The outer arm of a palletizing robot, between elbow and wrist. Datum: the elbow axis, with x to the wrist, y to the underside and z along the axis.

- Reducer: flange on z 50 with 16 M10 on 276 mm; its 252 mm body enters 46 mm further and needs a grease inlet.
- Motor: 180 mm square, on z −30; spigot 114.3 mm, four M12 on 200 mm.
- Wrist: two 45 mm half shafts at x 1,250, with collars 126 mm apart.
- Stop buffers, 50 mm square, one M8 each, at z 93: (195, 4) facing 103° and (−194, −16) facing 83°.
- A wrist switch senses iron at 68 mm radius about the wrist, from −94° to 26°.
- Cable clamps on the motor's side at (250, −62) and (780, −42), M6 pairs 68 mm apart.
- An 8 mm gauge pin at 178 mm radius, 100°.
- The lower arm passes at z 130, and its stop lug, which the buffers meet, at z 70 between radii of 162 and 220 mm.
- Load: 7.4 kN at the wrist.
- 400 a year; no horizontal boring machine.

A hollow box is stiff for its weight in bending and twist, and hub, lugs and sensing land can be cast on to it. At 400 a year that means ductile iron, sand-cast round one long core.

The box is 120 mm wide with 10 mm walls. Its depth falls from about 172 mm at x 505 to 107 mm at x 1,060, more slowly than the bending does. At 7.4 kN the stress peaks near 22 MPa and falls to about 11 MPa at x 1,060, so stiffness sets the section. The core is held through three openings in the motor's side, one in the opposite side and the wrist bore. The one at x 780 is 44 mm wide and lies at mid-depth, where bending stress is least.

Reducer and motor seats are milled from opposite sides of the hub, the large bore by circling. The 45 mm wrist bore runs right through the tip, between faces 126 mm apart.

The buffer lugs stop at z 120, 10 mm short of the lower arm. The box wall is thicker under the one that stands on it.

CAD program (CadQuery, mm):

```python
"""Forearm."""

import math
import cadquery as cq

FORE_L = 1250
ELBOW_RANGE = (25, 155)
OVERRUN = 3
DRAFT = math.tan(math.radians(1.2))
STOCK = 3                       # on cast faces that are machined
LEAD = 0.6                      # lead-in chamfers
RING_LEAD, RING_SLOPE = 3, math.tan(math.radians(30))
PITCH = {3: 0.5, 4: 0.7, 5: 0.8, 6: 1, 8: 1.25, 10: 1.5, 12: 1.75, 16: 2, 20: 2.5}
TAP_DRILL = {3: 2.5, 4: 3.3, 5: 4.2, 6: 5, 8: 6.8, 10: 8.5, 12: 10.2, 16: 14, 20: 17.5}
UP = (0, 0, 1)
DOWN = (0, 0, -1)


def spread(count, first=0):
    return [first + 360 * k / count for k in range(count)]


def polar(r, angle, about=(0, 0)):
    return about[0] + r * math.cos(math.radians(angle)), about[1] + r * math.sin(math.radians(angle))


def circle(pcd, angles, about=(0, 0)):
    return [polar(pcd / 2, a, about) for a in angles]


MOTOR_CORNER, MOTOR_SPIGOT, MOTOR_PCD = 230, 114.3, 200
RV_OD, RV_BODY, RV_SEAT = 295, 252, 85
RV_CASE_PCD, RV_CASE_N, RV_CASE_M = 276, 16, 10
MOTOR_GROOVE_W = 2.75
MOTOR_GROOVE_H = 1.5
PORT_M = 10
PORT_PITCH = 1
CLAMP_SPAN = 68
ZERO_PIN_D = 8
ZERO_ELBOW = 100


def moved(at, way, distance):
    return tuple(a + w * distance for a, w in zip(at, way))


def spun(points, at, way):
    """The solid that an outline of (r, z) points gives about an axis from `at` along `way`."""
    solid = cq.Workplane("XZ").polyline(points).close().revolve(360, (0, 0), (0, 1)).val()
    return solid.moved(cq.Location(cq.Plane(origin=at, normal=way)))


def seat(at, way, d, depth, fit=False, sealed=False):
    """Milled round; sealed: an O-ring slides in."""
    r = d / 2
    wide, deep = (RING_LEAD * RING_SLOPE, RING_LEAD) if sealed else (LEAD, LEAD)
    mouth = [(r + wide, -0.5), (r + wide, 0), (r, deep)] if fit else [(r, -0.5)]
    return spun([(0, -0.5), *mouth, (r, depth), (0, depth)], at, way)


def faced(at, way, d):
    """Takes the stock off a round face that ends at `at`."""
    return seat(moved(at, way, -STOCK), way, d, STOCK)


def drilled(at, way, d, depth, tap=0, thread=0, ream=False):
    r = d / 2
    mouth = [(tap / 2, -0.5), (tap / 2, thread), (r, thread)] if tap else [(r, -0.5)]
    end = depth - 0.15 * ream
    return spun([(0, -0.5), *mouth, (r, end), (0, end + 0.3 * d)], at, way)


def tapped(at, way, m, thread):
    return drilled(at, way, TAP_DRILL[m], thread + 3 * PITCH[m], m, thread)


def outline(discs, inset=0.0, z=0.0):
    """The anticlockwise belt round circles (x, y, r); a negative r is a hollow curve."""
    discs = [(x, y, r - inset) for x, y, r in discs]
    if len(discs) == 1:
        x, y, r = discs[0]
        return cq.Wire.makeCircle(r, cq.Vector(x, y, z), cq.Vector(0, 0, 1))
    pairs = list(zip(discs, discs[1:] + discs[:1]))
    normals = [math.degrees(math.atan2(b[1] - a[1], b[0] - a[0]) - math.acos((a[2] - b[2]) / math.dist(a[:2], b[:2]))) for a, b in pairs]
    belt = cq.Workplane("XY", origin=(0, 0, z)).moveTo(*polar(discs[0][2], normals[-1], discs[0]))
    for k, (a, b) in enumerate(pairs):
        sweep = (normals[k] - normals[k - 1]) % 360 - 360 * (a[2] < 0)
        belt = (
            belt.threePointArc(polar(a[2], normals[k - 1] + sweep / 2, a), polar(a[2], normals[k], a))
            .lineTo(*polar(b[2], normals[k], b))
        )
    return belt.close().val()


def corners(*points):
    """The circles of an anticlockwise polygon with rounded corners (x, y, r)."""
    discs = []
    for k, (x, y, r) in enumerate(points):
        a, b = (cq.Vector(p[0] - x, p[1] - y, 0).normalized() for p in (points[k - 1], points[(k + 1) % len(points)]))
        turn = b.cross(a).z
        discs.append((x + (a.x + b.x) * r / abs(turn), y + (a.y + b.y) * r / abs(turn), math.copysign(r, turn)))
    return discs


def oblong(x0, x1, y0, y1, r):
    return corners((x0, y0, r), (x1, y0, r), (x1, y1, r), (x0, y1, r))


def lofted(discs, levels, low=0, high=0):
    """A loft through an outline at levels (z, inset), with its lower and upper edges rounded."""
    body = cq.Workplane(obj=cq.Solid.makeLoft([outline(discs, inset, z) for z, inset in levels], True))
    if low:
        body = body.faces("<Z").edges().fillet(low)
    if high:
        body = body.faces(">Z").edges().fillet(high)
    return body


def drafted(discs, z0, parting, z1, low=0, high=0):
    """A cast body that is widest at the parting."""
    heights = [z0, parting, z1] if z0 < parting < z1 else [z0, z1]
    return lofted(discs, [(z, abs(z - parting) * DRAFT) for z in heights], low, high)


def pocket(discs, face, floor, slope=0.35, blend=3):
    """A cast recess with sloping sides and a blended floor."""
    out = math.copysign(1, face - floor)
    levels = sorted([(face + out, -slope), (floor, abs(face - floor) * slope)])
    return lofted(discs, levels, blend * (out > 0), blend * (out < 0))


ELBOW_SEAT = 135
BUFFER_W, BUFFER_H = 50, 40
ELBOW_LUG, ELBOW_LUG_R, ELBOW_LUG_Z, ELBOW_ZERO_R = (171, 195), (162, 220), 70, 178     # its flanks, as angles about the elbow


def elbow_buffer(flank, opening, sign):
    """Its seat leans with the draft of both lugs."""
    ray = flank - 180 + opening - sign * OVERRUN
    angle = ray + sign * 90
    meets = polar(sum(ELBOW_LUG_R) / 2, ray)
    return cq.Plane(
        origin=(*polar(-BUFFER_H, angle, meets), ELBOW_LUG_Z + BUFFER_W / 2 - 2),
        xDir=(*polar(1, angle + 90), 0),
        normal=(*polar(1, angle), DRAFT),
    )


def seat_corner(plane, x, back=0, r=6):
    return (*plane.toWorldCoords((x, 0, -back)).toTuple()[:2], r)


ELBOW_BUFFERS = [*map(elbow_buffer, ELBOW_LUG, ELBOW_RANGE, (1, -1))]
FORE_HALF, FORE_WALL, FORE_HUB_R, FORE_END_R, FORE_END_HALF = 60, 10, 162, 55, 63
FORE_SEAT, FORE_MOTOR = ELBOW_SEAT - RV_SEAT, -30
FORE_TIP = (FORE_L, 0)
FOREARM = [(0, 0, FORE_HUB_R), (170, 1332, 1500), (*FORE_TIP, FORE_END_R - 4), (780, 4024, -4000), (330, 385, -335)]
FORE_CLAMPS = [((250, -62), 35), ((780, -42), 12)]
FORE_CORE_HOLES = [(250, -62, 22), (780, -42, 22), (1060, -18, 14)]
FORE_COPE_HOLE, TIP_BORE = (178, -115, 20), 45      # the core is held down here and through the eye at the tip
FORE_PORT_ANGLE = 130
FORE_NIPPLE = (*polar(FORE_HUB_R, FORE_PORT_ANGLE), 0)
FORE_LUG_L, FORE_LUG_TOP, FORE_ZERO_LUG = 58, 120, (-4, FORE_HALF - 2)
FORE_LUGS = [seat_corner(plane, 0, FORE_LUG_L / 2)[:2] for plane in ELBOW_BUFFERS]
DROOP_RANGE, CAM_R, CAM_HALF, SWITCH_ANGLE = (-17, 97), 68, 18, 186       # forearm below level; the land that the wrist's switch sees within this range
FOREARM_SEATS = [
    seat((0, 0, FORE_HALF), DOWN, RV_OD + 5, FORE_HALF - FORE_SEAT),
    seat((0, 0, FORE_SEAT), DOWN, RV_BODY, 48, fit=True, sealed=True),
    faced((0, 0, FORE_MOTOR), UP, MOTOR_CORNER + 6),
    seat((0, 0, FORE_MOTOR), UP, MOTOR_SPIGOT + 2 * MOTOR_GROOVE_W, MOTOR_GROOVE_H),
    seat((0, 0, FORE_MOTOR + MOTOR_GROOVE_H), UP, MOTOR_SPIGOT, 7 - MOTOR_GROOVE_H, fit=True),
    faced((*FORE_TIP, FORE_END_HALF), DOWN, 118), faced((*FORE_TIP, -FORE_END_HALF), UP, 118),
    seat((*FORE_TIP, FORE_END_HALF), DOWN, TIP_BORE, 2 * FORE_END_HALF + 0.5, fit=True),
    *[faced((*at, FORE_LUG_TOP), DOWN, 84) for at in FORE_LUGS],
]
FOREARM_HOLES = [
    *[tapped((*p, FORE_SEAT), DOWN, RV_CASE_M, 20) for p in circle(RV_CASE_PCD, spread(RV_CASE_N, 180 / RV_CASE_N))],
    *[drilled((*p, FORE_MOTOR), UP, TAP_DRILL[12], 24, 12, 20) for p in circle(MOTOR_PCD, spread(4, 45))],
    *[tapped(plane.origin.toTuple(), (-plane.zDir).toTuple(), 8, 16) for plane in ELBOW_BUFFERS],
    drilled((*polar(ELBOW_ZERO_R, ZERO_ELBOW), FORE_ZERO_LUG[1]), DOWN, ZERO_PIN_D, 66, ream=True),
    *[tapped((*p, -FORE_HALF), UP, 6, 13) for at, heading in FORE_CLAMPS for p in circle(CLAMP_SPAN, (heading + 90, heading - 90), at)],
    drilled(FORE_NIPPLE, (*polar(-1, FORE_PORT_ANGLE), 0), PORT_M - PORT_PITCH, 50, PORT_M, 12),
]


def forearm_room():
    inner = FORE_HALF - FORE_WALL
    room = (
        lofted(FOREARM, [(-inner, FORE_WALL), (inner, FORE_WALL)], 8, 8)
        .cut(cq.Workplane("XY", origin=(0, 0, -100)).circle(FORE_HUB_R + 2).extrude(200))
        .intersect(cq.Workplane("XY", origin=(110, -300, -100)).box(FORE_L - 62 - 110, 600, 200, centered=False))
    )
    for hole in FORE_CORE_HOLES:
        room = room.union(drafted([hole], -FORE_HALF - 45, -inner + 5, -inner + 5))
    return (
        room.union(drafted([FORE_COPE_HOLE], inner - 5, inner - 5, FORE_HALF + 45))
        .union(drafted(oblong(FORE_L - 80, FORE_L, -15, 15, 5), -18, 0, 18, 3, 3))
        .cut(lofted(oblong(120, 262, -84, 30, 24), [(inner - 20, 12), (inner + 1, 0)], low=6))      # thick wall under the buffer's lug
    )


def forearm_body():
    body = (
        drafted(FOREARM, -FORE_HALF, 0, FORE_HALF, 10, 10)
        .union(drafted([(*FORE_TIP, FORE_END_R)], -FORE_END_HALF - STOCK, 0, FORE_END_HALF + STOCK))
        .union(lofted(oblong(260, 382, -85, -15, 10), [(FORE_HALF - 2, 0), (FORE_HALF + 3, 4)]))       # clamping pad
        .union(lofted(corners((318, -112, 10), (505, -100, 10), (505, 15, 10), (318, 15, 10)), [(-FORE_HALF - 3, 4), (-FORE_HALF + 2, 0)]))       # pad on the motor's side
    )
    # inside corners round the eye at the tip and round both pads
    body = (
        body.edges()
        .filter(lambda e: e.Center().x < FORE_L - 5 and math.dist(e.Center().toTuple()[:2], FORE_TIP) < FORE_END_R + 0.1)
        .fillet(5)
    )
    body = body.edges(cq.selectors.BoxSelector((255, -90, FORE_HALF - 0.1), (387, -10, FORE_HALF + 0.1))).fillet(5)
    body = body.edges(cq.selectors.BoxSelector((312, -118, -FORE_HALF - 0.1), (511, 21, -FORE_HALF + 0.1))).fillet(5)

    for plane in ELBOW_BUFFERS:      # their lugs
        half, proud = BUFFER_W / 2 + 3, -plane.origin.z * DRAFT
        lug = corners(*(seat_corner(plane, *p) for p in ((-half, proud), (half, proud), (half, FORE_LUG_L), (-half, FORE_LUG_L))))
        body = body.union(drafted(lug, 0, 0, FORE_LUG_TOP + STOCK))
    body = body.union(drafted(corners((-226, 2, 10), (-238, -70, 10), (-120, -95, 10), (-120, 2, 10)), -12, 0, FORE_HALF - 2, 5, 5))        # tail under the second lug
    body = body.union(
        drafted([(150, 0, 20), (ELBOW_ZERO_R, 0, 12)], FORE_ZERO_LUG[0], 0, FORE_ZERO_LUG[1], 3, 3)
        .rotate((0, 0, 0), (0, 0, 1), ZERO_ELBOW)
    )

    first, last = (SWITCH_ANGLE - 180 - droop - sign * OVERRUN for droop, sign in zip(DROOP_RANGE[::-1], (1, -1)))
    land = (
        cq.Workplane("XZ")
        .polyline([(40, -CAM_HALF - 2), (CAM_R - 0.5, -CAM_HALF), (CAM_R, 0), (CAM_R - 0.5, CAM_HALF), (40, CAM_HALF + 2)])
        .close()
        .revolve(last - first, (0, 0), (0, 1))
        .rotate((0, 0, 0), (0, 0, 1), first)
        .translate((*FORE_TIP, 0))
    )
    return (
        body.union(land)
        .cut(pocket([(0, 0, RV_BODY / 2 - STOCK)], FORE_HALF, 0.5, 0.03))
        .cut(pocket([(0, 0, 142)], -FORE_HALF, FORE_MOTOR - STOCK, 0.6, 6))
        .cut(lofted([(0, 0, 35)], [(-40, -1.5), (0, 0), (2, -0.1)]))
    )


part = forearm_body().cut(forearm_room())
for tool in FOREARM_SEATS:
    part = part.cut(cq.Workplane(obj=tool))
part = part.cut(cq.Workplane("XY").newObject(FOREARM_HOLES).solids())

result = part
```
